Please draw the cover that closes the right side of a robot's elbow housing and holds the end of its cable conduit.

Datum on the housing's flat face: x forward from the elbow axis, y up from the forearm's roll axis. The opening runs from x −42 to 110 and y −34 to 35, but its lower edge rises to y 4 at the rear. Below it the housing's elbow drum, R86 about (0, −115), and a stop lug, from x 27 to 54 and up to y −14, stand 33 out from the face. M4 threads, 10 deep, lie at (−52, −4), (72, −43), (143, −43), (143, 43), (69, 43) and (−52, 43).

The conduit enters square to the face at (98, 0) in a bought holder. The holder's nose is Ø36.8 and its body Ø42. Its flange is 3 thick, has two M4 holes 30 above and below the centre, and bears 8 out from the housing face. We also want an M8 and an M5 spare port behind the conduit.

The upper arm swings past outside, so stay within 25 of the face. Up to 108 from the elbow axis its stop blocks pass only 23 off the face. The conduit tugs at the holder as the elbow moves. Dust and weld spatter; 300 a year.

A shallow box with an L-shaped outline, screw columns and inside bosses would take a lot of folding and welding in sheet. As a sand casting in A356 it comes out in one piece, with only the rim, two bosses, the screw notches and the holes to machine.

It is 21 mm deep, which leaves 4 mm to the limit for plugs in the ports, and 2 mm to the stop blocks where they pass over its lower edge. The walls are 4 mm, drafted 1.2°, and the outer edge is rounded to R4. The outline follows the six threads, with a column round each, and its hollow corner passes 3 mm clear of the stop lug. The screw heads sit in notches 12 mm above the rim, so an M4×20 gets 8 mm of thread.

The conduit's hole is Ø37 for the holder's nose. Two bosses of 14 mm diameter reach down from the roof to the 8 mm level and are faced there. A pull on the conduit therefore presses the holder's flange against the bosses, two M4 screws hold it against a push inward, and the conduit doesn't chafe on the hole. The M8 and M5 ports are tapped through the roof. The cover is painted.

CAD program (OpenSCAD, mm):

```openscad
// Elbow side cover.

$fn = 96;
eps = 0.6;

DRAFT = 1.2;  // degrees
STOCK = 2;  // on cast faces that are machined

CAP_WALL = 4;
// x, y, radius; a negative radius is a hollow
SIDE_OUTLINE = [[-52, -3, 8], [47, -21, -10], [72, -42, 8], [142, -42, 8], [142, 41, 8], [-52, 41, 8]];
SIDE_SCREWS = [[-52, -4], [72, -43], [143, -43], [143, 43], [69, 43], [-52, 43]];
SIDE_DEPTH = 21;
SIDE_SEAT = 12;
SIDE_EDGE = 4;
ROOM_EDGE = 2;
SCREW_BOSS = 7.5;
CONDUIT_HEAD = [98, 0];
SIDE_PORT = [-21, 19];
SIDE_TAP = [40, 19];
HOLDER_NOSE = 37;
HOLDER_SEAT = 8;
HOLDER_SCREWS = [for (y = [-30, 30]) CONDUIT_HEAD + [0, y]];
HOLDER_BOSS = 7;

SCREW_CLEAR = 4.5;  // M4
SCREW_SINK = 8;  // counterbores
TAP = 4;
TAP_PITCH = 0.7;
TAP_DEPTH = 8.5;

function polar(r, a) = r * [cos(a), sin(a)];
function turn(a) = a - 360 * floor(a / 360);

// Direction of the outward normal of the straight from peg p to peg q.
function normal(p, q) =
    atan2(q[1] - p[1], q[0] - p[0])
    - acos((p[2] - q[2]) / norm([q[0] - p[0], q[1] - p[1]]));

// An outline drawn anticlockwise round pegs [x, y, radius] like a belt.
function wrap(pegs, inset = 0, steps = $fn / 4) =
    let (n = len(pegs))
    [for (i = [0 : n - 1])
        let (
            p = pegs[i],
            before = normal(pegs[(i + n - 1) % n], p),
            after = normal(p, pegs[(i + 1) % n]),
            sweep = p[2] > 0 ? turn(after - before) : -turn(before - after)
        )
        for (k = [0 : steps])
            [p[0], p[1]] + polar(p[2] - inset, before + sweep * k / steps)];

// The outline from low to high, drafted away from the parting at -STOCK,
// with its top edge rounded.
module prism(pegs, low, high, inset, edge) {
    function wall(z) = inset + (z + STOCK) * tan(DRAFT);
    steps = $fn / 4;
    middle = high - edge;
    centre = wall(middle) + edge / cos(DRAFT);
    profile = [
        [wall(low), low],
        for (k = [0 : steps])
            let (a = DRAFT + (90 - DRAFT) * k / steps)
            [centre - edge * cos(a), middle + edge * sin(a)]
    ];
    n = len(wrap(pegs));
    last = len(profile) - 1;

    polyhedron(
        points = [for (s = profile) for (p = wrap(pegs, s[0])) [p[0], p[1], s[1]]],
        faces = [
            [for (i = [0 : n - 1]) i],
            [for (i = [n - 1 : -1 : 0]) last * n + i],
            for (k = [0 : last - 1]) for (i = [0 : n - 1])
                let (j = (i + 1) % n, a = k * n, b = a + n)
                each [[a + i, b + i, b + j], [a + i, b + j, a + j]]
        ],
        convexity = 6
    );
}

// A cone that narrows downwards from its foot.
module peg(r, foot, tip)
    translate([0, 0, tip])
        cylinder(h = foot - tip, r1 = r - (foot - tip) * tan(DRAFT), r2 = r);

// A round cut between two levels.
module bore(d, low, high)
    translate([0, 0, low])
        cylinder(h = high - low, d = d);

module cast_cover()
    difference() {
        prism(SIDE_OUTLINE, 0, SIDE_DEPTH, 0, SIDE_EDGE);
        difference() {
            prism(SIDE_OUTLINE, -STOCK, SIDE_DEPTH - CAP_WALL, CAP_WALL, ROOM_EDGE);
            for (at = SIDE_SCREWS)
                translate(at) peg(SCREW_BOSS, SIDE_DEPTH, -STOCK - 2);
        }
    }

module elbow_side_cover_casting() {
    cast_cover();
    for (at = HOLDER_SCREWS)
        translate(at) peg(HOLDER_BOSS, SIDE_DEPTH - 1, HOLDER_SEAT - STOCK);
}

module side_holes() {
    // screw holes, with notches for the heads
    for (at = SIDE_SCREWS)
        translate(at) {
            bore(SCREW_CLEAR, -eps, SIDE_DEPTH + eps);
            bore(SCREW_SINK, SIDE_SEAT, SIDE_DEPTH + eps);
        }
    // conduit, large spare port, spare port
    for (port = [[CONDUIT_HEAD, HOLDER_NOSE], [SIDE_PORT, 8], [SIDE_TAP, 5]])
        translate(port[0])
            bore(port[1], SIDE_DEPTH - CAP_WALL - eps, SIDE_DEPTH + eps);
}

module side_inside() {
    pilot = TAP - TAP_PITCH;
    drilled = HOLDER_SEAT + TAP_DEPTH + 2 * TAP_PITCH;
    for (at = HOLDER_SCREWS)
        translate(at) {
            // faces for the holder
            bore(2 * HOLDER_BOSS + 2, HOLDER_SEAT - STOCK - eps, HOLDER_SEAT);
            // holder screws
            rotate_extrude()
                polygon([
                    [0, HOLDER_SEAT - eps],
                    [TAP / 2, HOLDER_SEAT - eps],
                    [TAP / 2, HOLDER_SEAT + TAP_DEPTH],
                    [pilot / 2, HOLDER_SEAT + TAP_DEPTH],
                    [pilot / 2, drilled],
                    [0, drilled + 0.36 * pilot / 2]
                ]);
        }
}

module elbow_side_cover()
    difference() {
        elbow_side_cover_casting();
        side_holes();
        side_inside();
    }

elbow_side_cover();
```
